The trip solenoid of a breaker needs a return path for its flux, from the fixed core round to the plunger. At 100 A the coil gives 1,300 ampere-turns.

Datum: the coil's axis, and the plane S on which the core's shoulder seats. X runs towards the plunger, Y up.

- Core: a 4 mm spigot points to -X from S.
- Coil: 9.6 mm outside, from X = 0.55 to 19.8.
- Sleeve: 6.8 mm outside, running out past X = 22.
- Copper strip, 7 mm wide, to rest on: Y = -7.7.
- Incoming lead: crosses S at Y = -5.5 and has turned up inside the coil's end by Y = -3.3. It lies 3.5 mm or more from the mid-plane.
- Outgoing lead: rises at the coil's end and bends over the far end, underside at Y = 5.45. The inside of the bend has a radius of 1.75 mm about X = 21.54, Y = 3.7.
- Ribs and shields: below Y = -4.8 they leave 7.1 mm of width.

Keep 0.5 mm from the coil's leads. 600,000 a year.

A U of soft steel closes the circuit: one leg at the core, one round the sleeve, and a base on the copper strip. DC01 at 1.2 mm is stamped and bent in one die, then nickel-plated.

The legs are 10 mm wide, because the far one has a 7 mm hole for the sleeve and still needs 1.5 mm of steel on each side. The near leg has a 4.2 mm hole for the core's spigot. The far leg's inner face is at X = 20.9, 1.1 mm beyond the coil.

Lower down the U narrows to 6 mm. That clears the incoming lead by 0.5 mm and slips between ribs and shields. The near leg stays narrow up to Y = -3.3, where the lead has turned inside; the far one only to -4.7. The neck keeps 6 x 1.2 = 7.2 mm² for the flux.

The far leg stops at Y = 4.7, which leaves 0.75 mm under the straight part of the outgoing lead and 0.56 mm between the leg's inner edge and the lead's bend. The bend sets the height: a leg up to Y = 4.8 would stand only 0.48 mm from it, 0.02 mm short of the 0.5 mm asked.

The model, in build123d:

```python
"""Yoke. The brief's datum, where the coil's axis meets S, lies at X = 0.7, Y = 39.5 here; X and Y run the same way."""

from math import cos, radians, sin
from build123d import *

def turned(point, angle, origin=(0, 0)):
    """A corner turned about zero and then moved to origin."""
    x, y, *radius = point
    c, s = cos(radians(angle)), sin(radians(angle))
    return (origin[0] + x * c - y * s, origin[1] + x * s + y * c, *radius)


POLE = 18
SIDE = POLE / 2
END = 41
BEND_R = 1
PLAY = 0.2
YOKE_PATH, YOKE_T, YOKE_W, YOKE_NECK_W, YOKE_NECK_TO = [(0.1, 44.5), (0.1, 32.4), (22.2, 32.4), (22.2, 44.2)], 1.2, 10, 6, (36.2, 34.8)
SOLENOID_AT = (YOKE_PATH[0][0] + YOKE_T / 2, 39.5)
SLEEVE_D = 6.8
SPIGOT_D = 4
COIL_X = 1.9


def prism(sketch, start, end, draft=0, mode=Mode.ADD):
    """Extrudes a sketch from Z = start to Z = end, narrowing by draft."""
    root = Plane((0, 0, start), z_dir=(0, 0, end - start))
    solids = extrude(Pos(Z=start) * sketch, abs(end - start), dir=root.z_dir, mode=Mode.PRIVATE).solids()
    if draft:
        solids = [solid.draft(solid.faces().filter_by(Plane.XY, reverse=True), root, draft) for solid in solids]
    add(solids, mode=mode)


def pocket(sketch, start, end, draft=0):
    prism(sketch, start, end, draft, Mode.SUBTRACT)


def outline(corners, angle=0, origin=(0, 0)):
    corners = [turned(corner, angle, origin) for corner in corners]
    with BuildSketch(mode=Mode.PRIVATE) as shape:
        Polygon([corner[:2] for corner in corners], align=None)
        for x, y, radius in (corner for corner in corners if len(corner) == 3):
            fillet(shape.vertices().sort_by_distance((x, y, 0))[0], radius)
    face = shape.face()
    add(face if face.normal_at().Z > 0 else -face)


def block(x0, y0, x1, y1, angle=0):
    outline([(x0, y0), (x1, y0), (x1, y1), (x0, y1)], angle)


def bent_strip(path, thickness, width, radius=BEND_R):
    with BuildSketch(mode=Mode.PRIVATE) as strip:
        with BuildLine(mode=Mode.PRIVATE) as middle:
            FilletPolyline(path, radius=radius + thickness / 2)
        trace(middle.edges(), thickness)
    prism(strip.sketch, -width / 2, width / 2)


def narrowed(width, *areas):
    """Trims a bent strip to width within the areas."""
    for way in (-1, 1):
        with BuildSketch(mode=Mode.PRIVATE) as trim:
            for area in areas:
                block(*area)
        pocket(trim.sketch, way * width / 2, way * SIDE)


with BuildPart() as yoke:
    bent_strip(YOKE_PATH, YOKE_T, YOKE_W)
    narrowed(YOKE_NECK_W, (-END, 0, COIL_X, YOKE_NECK_TO[0]), (0, 0, END, YOKE_NECK_TO[1]))
    for (x, _), d in ((YOKE_PATH[0], SPIGOT_D), (YOKE_PATH[-1], SLEEVE_D)):
        with Locations(Pos(x, SOLENOID_AT[1]) * Rot(Y=90)):
            Hole((d + PLAY) / 2, YOKE_T)

result = yoke.part
```
